- Sits on a 2,400 rpm motor shaft and turns a second shaft at the same speed the other way.
- Datum: motor face, z = 0, outward along the shaft.
- Shaft: 7.98 diameter, with a flat 3 from its axis that starts at z = 5 and runs to the free end.
- Mating gear: acetal, 38 teeth, module 1.5, 20°, teeth from z = 6.5 to 14.5, centre distance 57.
- Round the shaft: motor rim with an 18 bore up to z = 2; mounting plate with a 25 hole up to z = 3; screw heads up to z = 5.2 on a 39 circle.
- A pulley hub, 19 diameter, closes the shaft from z = 14.5.
- Torque: 0.3 N m running, 1.4 N m for a moment when the brush jams.
- Damp air; no regular greasing.
- 2,000 a year.

Equal speed and a 57 centre distance fix 38 teeth of module 1.5. I mould the gear in PA6, which runs against acetal without regular grease. Nylon swells in damp air, so each tooth is 0.2 thinner than nominal.

The teeth are 8 wide. At a jam they carry 1.4 / 0.0285 = 49 N, or 49 / (8 × 1.5 × 0.38) = 11 MPa in bending.

The bore has a matching flat from z = 5 outward and is round below it. The gear therefore stops against the end of the shaft's flat, and the pulley keeps it there. At a jam the flat sees about 30 MPa on average, so the driver must cut the current soon.

A hub about 14.5 across reaches through the plate and the motor's rim to z = 1, clear of the motor's face. The body starts at z = 6.5, over the screw heads. A recess 5 deep leaves a 3 mm web, near the rim's 2.6, for even cooling. It opens toward the motor, so the web's outer face is free for the gate.

The model, in build123d:

```python
"""Motor gear. It sits against the end of the shaft's flat, and its hub runs clear of the motor's face."""

from math import acos, cos, pi, radians, sin, tan
from build123d import *

UP = (0, 0, 1)
DOWN = (0, 0, -1)
RIGHT = (1, 0, 0)
AFT = (0, 1, 0)
SIDES = (-1, 1)
WALL = 3
HOOD_X = (-208, 200)
GEAR_MODULE, GEAR_TEETH, GEAR_W, GEAR_X, MOTOR_GEAR_GAP = 1.5, 38, 8, 206.5, 1
SHAFT_FLAT = 3
SHAFT_FLAT_X = 205


def at(x, y, z, way=UP):
    """A place whose z axis points the given way."""
    return Location(Plane((x, y, z), x_dir=AFT if abs(way[0]) > 0.7 else RIGHT, z_dir=way))


def block(x, y, z):
    """A box between two values on each axis."""
    (x0, x1), (y0, y1), (z0, z1) = sorted(x), sorted(y), sorted(z)
    return Solid.make_box(x1 - x0, y1 - y0, z1 - z0, Plane((x0, y0, z0)))


def across(half):
    return (-half, half)


ALL = across(900)


def rod(d, z0, z1, place=Location(), d1=None):
    """A cylinder, or a cone that ends at d1, along the z axis of a place."""
    plane = Plane(place * at(0, 0, z0, UP if z1 > z0 else DOWN))
    return Solid.make_cylinder(d / 2, abs(z1 - z0), plane) if d1 is None else Solid.make_cone(d / 2, d1 / 2, abs(z1 - z0), plane)


def cut(*solids):
    if solids:
        add(list(solids), mode=Mode.SUBTRACT)


def gear_outline(z):
    """Involute teeth, 20 degrees, with 0.4 of backlash in the pair, as nylon swells in the wet."""
    pitch = GEAR_MODULE * GEAR_TEETH / 2
    base, root, tip = pitch * cos(radians(20)), pitch - 1.25 * GEAR_MODULE, pitch + GEAR_MODULE

    def flank(r, tooth, side):
        involute = lambda a: tan(a) - a
        half = (pi * GEAR_MODULE / 2 - 0.2) / (2 * pitch) + involute(radians(20)) - involute(acos(min(base / r, 1)))
        angle = 2 * pi * tooth / GEAR_TEETH + side * half
        return (r * cos(angle), r * sin(angle))

    with BuildSketch(Plane.XY.offset(z)) as outline:
        with BuildLine():
            for k in range(GEAR_TEETH):
                for side in SIDES:
                    ThreePointArc(*[flank(r, k, side) for r in (root, pitch, tip)])
                Line(flank(tip, k, -1), flank(tip, k, 1))
                Line(flank(root, k, 1), flank(root, k + 1, -1))
        make_face()
    return outline.sketch


phase = 0
hub_end = MOTOR_GEAR_GAP
flat_end = SHAFT_FLAT_X - HOOD_X[1]

low = GEAR_X - HOOD_X[1]
with BuildPart() as wheel:
    extrude(gear_outline(low).rotate(Axis.Z, phase * 360 / GEAR_TEETH), amount=GEAR_W)
    cut(rod(48, low, low + GEAR_W - WALL, d1=47.4))  # open toward the plate, so that the web's free face takes the gate
    add(rod(14.7, low + GEAR_W, hub_end, d1=14.3))
    cut(rod(8.05, 0, low + GEAR_W) - block(ALL, (SHAFT_FLAT + 0.03, 9), (flat_end, 99)))

result = wheel.part
```
